The fixed end of a cable chain has to be held beside and above a lifting column's outer tube. With x sideways from the column's axis and z up from the floor, the tube offers a flat face with two M5 threads at x 66, z 535 and 570, and ends at z 619. The chain's foot, 64 × 16 mm, lies parallel to that face, 8 mm in front of it, and needs two M5 threads at x 129 and 179, z 800. As the column lifts, the chain's bend sweeps past the tube's two threads, 9 mm in front of the face. Between the tube's top and the chain's foot a moving plate, whose edge is at x 85, comes down to z 683; a finger must fit between, so keep 25 mm. A snagged cable may pull with 50 N in any direction. One per column, 40 columns a year.

A straight bracket up the tube's face would leave the moving plate no finger gap. This one steps sideways at z 600, still below the tube's top, and then rises between x 119 and 164. That leaves 34 mm to the plate.

All its fixings face the same way, so it is a flat profile, laser-cut from 8 mm 6061 aluminium. The worst pull is square to the sheet: 50 N × 200 mm over a 45 mm wide arm gives 10,000/(45 × 8²/6) = 21 MPa, and the arm itself gives by about 1 mm.

The head widens to 70 mm for the chain's two M5 threads, 8 mm deep. The two screws into the tube are countersunk, because the chain passes only 1 mm in front of the sheet. The corners are rounded by 5 to 15 mm.

CAD program (FreeCAD, mm):

```python
"""Rear chain anchor, seen from outside the column: the brief's x runs to the left, as -x, its z is y here, and the tube's face is at z = 0."""

import math
import FreeCAD as App
import Part
from FreeCAD import Vector

CLEARANCE = {3: 3.4, 4: 4.5, 5: 5.5, 6: 6.6, 8: 9}
TUBES = {"outer": (190, 72, 619), "middle": (166, 239, 752), "inner": (142, 348, 893)}  # across, bottom, top
CAP_LOW = TUBES["inner"][2]
CHAIN_PITCH = 34
CHAIN_REACH = 149.5
CHAIN_END = 21
CHAIN_DOWN, CHAIN_BEND, CHAIN_UP = 6, {"front": 12, "rear": 14}, {"front": 14, "rear": 9}  # links; the wider bend keeps the rear anchor 34 from the moving plate
CHAIN_EARS, ANCHOR_T, ANCHOR_SCREWS = 25, 8, [(-66, 535), (-66, 570)]


def outline(corners):
    """A face through corners (x, y, radius)."""
    points = [Vector(x, y, 0) for x, y, _ in corners]
    arcs = []
    for i, (_, _, radius) in enumerate(corners):
        p = points[i]
        u = (points[i - 1] - p).normalize()
        v = (points[(i + 1) % len(points)] - p).normalize()
        half = u.getAngle(v) / 2
        setback = radius / math.tan(half)
        middle = p + (u + v).normalize() * (radius / math.sin(half) - radius)
        arcs.append((p + u * setback, middle, p + v * setback))
    edges = []
    for i, arc in enumerate(arcs):
        edges.append(Part.LineSegment(arcs[i - 1][2], arc[0]).toShape())
        edges.append(Part.Arc(*arc).toShape())
    return Part.Face(Part.Wire(edges))


def prism(corners, z0, z1):
    face = outline(corners)
    face.translate(Vector(0, 0, z0))
    return face.extrude(Vector(0, 0, z1 - z0))


def bore(shape, diameter, z0, z1, at):
    for x, y in at:
        shape = shape.cut(Part.makeCylinder(diameter / 2, z1 - z0, Vector(x, y, z0)))
    return shape


def countersunk(shape, size, face, end, at):
    """For ISO 10642 heads, sunk into the upper face."""
    shape = bore(shape, CLEARANCE[size], end, face, at)
    radius = CLEARANCE[size] / 2
    depth = (2.24 * size - CLEARANCE[size]) / 2
    for x, y in at:
        shape = shape.cut(Part.makeCone(radius, radius + depth, depth, Vector(x, y, face - depth)))
    return shape


def chain_top(run):
    """The height of the chain's first pin, at its fixed end."""
    return CAP_LOW - CHAIN_END - (CHAIN_UP[run] - CHAIN_DOWN) * CHAIN_PITCH


def chain_x(run):
    """Where the chain's fixed leg hangs."""
    return CHAIN_REACH - CHAIN_PITCH / math.sin(math.pi / 2 / CHAIN_BEND[run])


run = "rear"

top, leg = chain_top(run) + CHAIN_END + 9, chain_x(run)
(x, low), (_, high) = ANCHOR_SCREWS
head = [(leg - 35, top + 10, 5), (leg - 35, top - 12, 5)]
if run == "front":
    corners = [(x + 14, top + 10, 5), *head, (x - 16, top - 40, 10), (x - 16, low - 12, 5)]
else:  # cranked away from the column below the outer tube's top, for the finger gap of ISO 13854
    corners = [(x + 14, high + 14, 5), (leg + 35, high + 30, 15), (leg + 35, top + 10, 5), *head, (leg - 10, top - 50, 10), (leg - 10, high, 15), (x - 40, low - 12, 10)]
anchor = prism([(x + 14, low - 12, 5), *corners], 0, ANCHOR_T)
anchor = countersunk(anchor, 5, ANCHOR_T, 0, ANCHOR_SCREWS)
anchor = bore(anchor, 5, 0, ANCHOR_T, [(leg - CHAIN_EARS, top), (leg + CHAIN_EARS, top)])

result = anchor
Part.show(result)
```
